- Covers one lane of 8 mm component tape (EIA-481): film is peeled at it, parts are picked through it, and empty tape is turned down.
- 38 per machine, 11,400 a year.
- Datum: lane block's top, inner end; x outward, y across from the lane's edge, z up. Tape moves toward x 0.
- Track: y 5.0 to 13.4, 1.2 deep; from y 5.95 to 12.45 it is 4 deep, so the tape lies on two ledges. Lanes repeat every 15 mm.
- Block: M2.5 thread at x 57, y 2.8; a 2.5 mm hole from x 6.8, y 2.8, sloping 40° down toward x 0.
- A 1.4 mm pin drags the tape from x 19 to 15 at y 6.95. Parts are picked at x 21, y 10.45.
- The film folds back outward and pulls with up to 1.9 N (estimate). It must not draw the tape on.
- Empty tape leaves at 40° downward through a notch, x 0 to 11.
- The head passes at z 7.

One stamping of 0.5 mm spring strip does all four jobs. At 11,400 a year a die pays, and the brake needs a spring anyway.

The frame is held by one screw at the outer end. At the inner end a 2 mm wide hook slides into the sloping hole, so no second screw is needed. Beside it a 7 mm tongue, bent down 40°, steers the empty tape into the notch.

The window starts at x 14, just ahead of the pin's last position, and ends at the peel edge, behind the pick point: at x 28.75 as formed, and 28.6 when it rests on the track's ledges.

The peel edge is on a leaf of its own, cut free of the frame by a 0.8 mm slit, so it can follow tapes of different thickness. The leaf is 7.6 mm wide and 24.4 mm long: 3 x 193,000 x 0.0792 / 24.4³ = 3.2 N/mm. Preset 0.9 mm, it presses with about 2.8 N, and harder on thick tape; in truth with rather less, as its root bridges the track and is held from the screw's side only. With a level hump the edge would lie only 0.3 mm below the track's ledges, which gives about 1 N. So the leaf is bent 2° further down at x 46, which adds the missing 0.6 mm. Whether that brakes every tape is to be tested. The leaf's hump tops out at z 3, 4 mm under the head.

The part in CadQuery (millimetres):

```python
"""Tape cover 8. Here z counts from the lane block's foot, 20 below its top."""

import math
import cadquery as cq

CLEARANCE = {2: 2.4, 2.5: 2.9, 3: 3.4, 4: 4.5, 5: 5.5}
BANK_H = 20
LANE_PITCH = {8: 15, 12: 20, 16: 25}
TRACK_DEPTH = 1.2
COVER_T = 0.5
WINDOW_X = 14
HUMP_X = (31, 35, 46, 51)
HUMP_H = 2.5
TRACK_OFFSET = 1.7
COVER_SCREW_AT, COVER_END = (57, 2.8), 62
TONGUE_KNEE, TONGUE_ANGLE, TONGUE_L = 6.5, 40, 7
COVER_HOOK_W = 2
COVER_HOOK_L = 3.5
PEEL_PRESS = 0.3
LEAF_PRESET = 2  # degrees that the leaf is formed further down: its edge then lies 0.9 below the ledges


def folded(path, t):
    """The corners of a bent sheet that lies left of the path; a bend's point gives its inside radius."""
    near, far = [], []
    ways = [(cq.Vector(*b[:2]) - cq.Vector(*a[:2])).normalized() for a, b in zip(path, path[1:])]
    for point, a, b in zip(path, ways[:1] + ways, ways + ways[-1:]):
        across = cq.Vector(*point[:2]) + cq.Vector(-a.y - b.y, a.x + b.x) * (t / (1 + a.dot(b)))
        radii = ((), ())
        if len(point) == 3:
            r = point[2]
            radii = ((r + t,), (r,)) if a.cross(b).z > 0 else ((r,), (r + t,))
        near.append((*point[:2], *radii[0]))
        far.append((across.x, across.y, *radii[1]))
    return near + far[::-1]


def bent_sheet(path, y0, y1):
    """A folded sheet from y0 to y1, its path given as (x, z) or (x, z, radius)."""
    corners = folded(path, COVER_T)
    section = cq.Workplane("XZ", origin=(0, y1, 0)).moveTo(*corners[0][:2])
    for before, corner, after in zip(corners, corners[1:], corners[2:] + corners[:1]):
        if len(corner) == 2:
            section = section.lineTo(*corner)
            continue
        tip = cq.Vector(*corner[:2])
        a = (cq.Vector(*before[:2]) - tip).normalized()
        b = (cq.Vector(*after[:2]) - tip).normalized()
        half = math.acos(a.dot(b)) / 2
        leg, rise = corner[2] / math.tan(half), corner[2] / math.sin(half) - corner[2]
        start, middle, end = tip + a * leg, tip + (a + b).normalized() * rise, tip + b * leg
        section = section.lineTo(start.x, start.y).threePointArc((middle.x, middle.y), (end.x, end.y))
    return section.close().extrude(y1 - y0)


def track_y(tape, lane):
    """The middle of a lane's tape track in its block."""
    return (lane + 0.5) * LANE_PITCH[tape] + TRACK_OFFSET


def tape_cover(tape):
    """Its frame is screwed down behind and hooked down in front, where the tongue turns the empty tape down. The peel edge is on a leaf of its own,
    which presses the tape on the track's ledges, to brake it against the film's pull. It is drawn as formed, before track or tape lifts it."""
    edge, (foot, front, rear, heel), hook_y = track_y(tape, 0) - tape / 2, HUMP_X, COVER_SCREW_AT[1]
    near, far, top, sink = edge + 0.2, edge + tape - 0.2, BANK_H + HUMP_H, TRACK_DEPTH + PEEL_PRESS
    peel, brow = (foot - (front - foot) * sink / HUMP_H, BANK_H - sink), TONGUE_KNEE + 2.5
    preset = math.radians(LEAF_PRESET)

    def formed(x, z, *r):
        """A point of the leaf, turned down about the bend at the hump's rear."""
        along, up = x - rear, z - top
        return (rear + along * math.cos(preset) - up * math.sin(preset), top + along * math.sin(preset) + up * math.cos(preset), *r)

    # pick window and slit
    window = (
        cq.Workplane("XY", origin=(WINDOW_X, edge - 0.6, BANK_H))
        .box(heel + 2 - WINDOW_X, far - edge + 0.6, HUMP_H, centered=False)
        .edges("|Z").edges("<X and <Y").fillet(0.5)
        .edges("|Z").edges(">X and <Y").fillet(0.4)
    )
    frame = (
        cq.Workplane("XY", origin=(brow, 0.3, BANK_H))
        .box(COVER_END - brow, far - 0.3, COVER_T, centered=False)
        .cut(window)
    )
    piece = frame.union(
        bent_sheet([formed(*peel), formed(front, top, 2), (rear, top, 2), (heel, BANK_H, 2), (COVER_END, BANK_H)], near, far)
    )

    angle = math.radians(TONGUE_ANGLE)
    for length, y0, y1 in ((TONGUE_L, near, far), (COVER_HOOK_L, hook_y - COVER_HOOK_W / 2, hook_y + COVER_HOOK_W / 2)):
        tip = (TONGUE_KNEE - length * math.cos(angle), BANK_H - length * math.sin(angle))
        piece = piece.union(bent_sheet([tip, (TONGUE_KNEE, BANK_H, 2), (brow, BANK_H)], y0, y1))

    screw = cq.Workplane("XY", origin=(*COVER_SCREW_AT, BANK_H + COVER_T)).circle(CLEARANCE[2.5] / 2).extrude(-6)
    return piece.cut(screw)


result = tape_cover(8)
```
